The upper arm and forearm of a figurine are separate white shells with a dark, stepped gap between them. A part is needed inside that joins them and shows in the gap.

- Distances run along the arm from the shoulder tip, in mm. The shells are 1.6 thick. Their outsides are ellipses (along: inner edge, outer edge, half thickness): 20: -7.6, 10, 8.4; 30: -9.7, 13, 10.6; 40: -12.4, 15.6, 13; 50: -16, 17, 15.3.
- The upper arm reaches at least to 28.2 all round. The forearm is complete from 39.5 on.
- Posts inside the shells leave the stretch from 17 to 50 free.
- Both shells are ABS in halves, closed round this part and bonded to it.
- Lifting by the fist bends the elbow with 0.35 N m.
- The elbow never moves. Indoor use.
- Two in each figurine, 100,000 a year.

Bonding to ABS shells points to ABS, here moulded in black so that the gap looks dark without paint.

The sleeve is a tapered tube whose outside follows the shells' inside with 0.1 mm for adhesive. It runs from 24.5 to 45 mm along the arm. That gives nearly 4 mm of overlap with the upper arm at its shortest side and 5.5 mm with the forearm at its latest edge; elsewhere the stepped gap gives more.

The wall is 1.3 mm. At the narrow end of the gap the tube is about 18 mm across, so its section modulus is 0.098 x (18⁴ - 15.4⁴) / 18 = 265 mm³, and 0.35 N m bends it at about 1.3 MPa. The bond will give way long before the tube does.

The arm widens steadily over this length, so the taper is all the draft that the moulding needs. It is drawn along its axis, with the core leaving at the wide end and no slides.

CAD program (CadQuery, mm):

```python
"""Elbow sleeve. Along X. It couples upper arm and forearm, and shows in the gap between them."""

import math
import cadquery as cq

THIN_WALL = 1.6
DRAFT = 1
GLUE = 0.1
ARM = [(0, -1.3, 0.1, 0.7), (0.4, -2.5, 1.3, 1.9), (1.8, -3.7, 3, 3.3), (4.5, -4.4, 4.7, 4.6), (12, -5.8, 7.6, 6.6), (20, -7.6, 10, 8.4), (30, -9.7, 13, 10.6), (40, -12.4, 15.6, 13), (50, -16, 17, 15.3),
       (60, -19.2, 16.3, 16.6), (67, -20.8, 14.1, 16.4), (72, -21.1, 11.3, 15.2), (76, -19.7, 7.8, 12.9), (79, -16.6, 3.8, 9.6), (81, -12.2, -0.8, 5.4), (81.7, -8, -5, 1.5)]
ELBOW_SLEEVE, SLEEVE_WALL = (24.5, 45), 1.3


def tan(degrees):
    return math.tan(math.radians(degrees))


def block(x0, x1, y0, y1, z0, z1):
    return cq.Workplane("XY").box(x1 - x0, y1 - y0, z1 - z0, centered=False).translate((x0, y0, z0))


def even(rows, count):
    """Rows at even steps, on curves that pass through the given ones and never overshoot them."""
    steps = [math.hypot(b[0] - a[0], max(abs(v - u) for u, v in zip(a[1:], b[1:]))) for a, b in zip(rows, rows[1:])]
    rates = [[(v - u) / h for u, v in zip(a, b)] for a, b, h in zip(rows, rows[1:], steps)]
    slopes = [rates[0], *([2 * p * q / (p + q) if p * q > 0 else 0 for p, q in zip(a, b)] for a, b in zip(rates, rates[1:])), rates[-1]]
    out = []
    for i in range(count):
        s, k = i * sum(steps) / (count - 1), 0
        while k < len(steps) - 1 and s > steps[k]:
            s, k = s - steps[k], k + 1
        t, h = s / steps[k], steps[k]
        out.append([(1 + 2 * t) * (1 - t) ** 2 * a + t * (1 - t) ** 2 * h * p + t * t * (3 - 2 * t) * b + t * t * (t - 1) * h * q for a, b, p, q in zip(rows[k], rows[k + 1], slopes[k], slopes[k + 1])])
    return out


def inward(rows, wall):
    """The rows of the surface that lies one wall further in."""
    out = []
    for k, row in enumerate(rows):
        a, b = rows[max(k - 1, 0)], rows[min(k + 1, len(rows) - 1)]
        leans = [math.atan2(way * (b[i] - a[i]), b[0] - a[0]) for i, way in ((1, -1), (2, 1), (3, 1))]
        shift = wall * math.sin((leans[0] + leans[1] + 2 * leans[2]) / 4)
        less = [(wall - shift * math.sin(lean)) / math.cos(lean) for lean in leans]
        out.append((row[0] + shift, row[1] + less[0], row[2] - less[1], row[3] - less[2]))
    return out


def arch(x, y0, y1, high):
    """Half an elliptic section across X, from y1 over high to y0. It leans in by the draft."""
    y, half, lean = (y0 + y1) / 2, (y1 - y0) / 2, abs(high) * tan(DRAFT)
    turns = [k * math.pi / 400 for k in range(401)]
    rise = [math.sin(t) if 0 < k < 400 else 0 for k, t in enumerate(turns)]
    fine = [cq.Vector(x, y + (half - lean * r) * math.cos(t), high * r) for t, r in zip(turns, rise)]
    run = [0]
    for a, b in zip(fine, fine[1:]):
        run.append(run[-1] + (b - a).Length)
    points, i = [fine[0]], 0
    for k in range(1, 12):
        s = run[-1] * k / 12
        while run[i + 1] <= s:
            i += 1
        points.append(fine[i] + (fine[i + 1] - fine[i]) * ((s - run[i]) / (run[i + 1] - run[i])))
    points.append(fine[-1])
    ways = [cq.Vector(0, -lean, way * high).normalized() * (run[-1] / 12) for way in (1, -1)]
    return cq.Edge.makeSpline(points, tangents=ways, parameters=[float(k) for k in range(13)], scale=False)


def skin(rows, inset, count):
    """A smooth solid along X through rows (x, y0, y1, half thickness)."""
    rows = inward(even(rows, count), inset)
    wires = [cq.Wire.assembleEdges([arch(x, y0, y1, way * high) for way in (1, -1)]) for x, y0, y1, high in rows]
    return cq.Workplane(obj=cq.Solid.makeLoft(wires))


def sleeve_body(inset):
    return skin(ARM, inset, count=40) if inset < 2 else skin(ARM[4:10], inset, count=14)


result = (
    sleeve_body(THIN_WALL + GLUE)
    .intersect(block(*ELBOW_SLEEVE, -30, 30, -30, 30))
    .cut(sleeve_body(THIN_WALL + GLUE + SLEEVE_WALL))
)
```
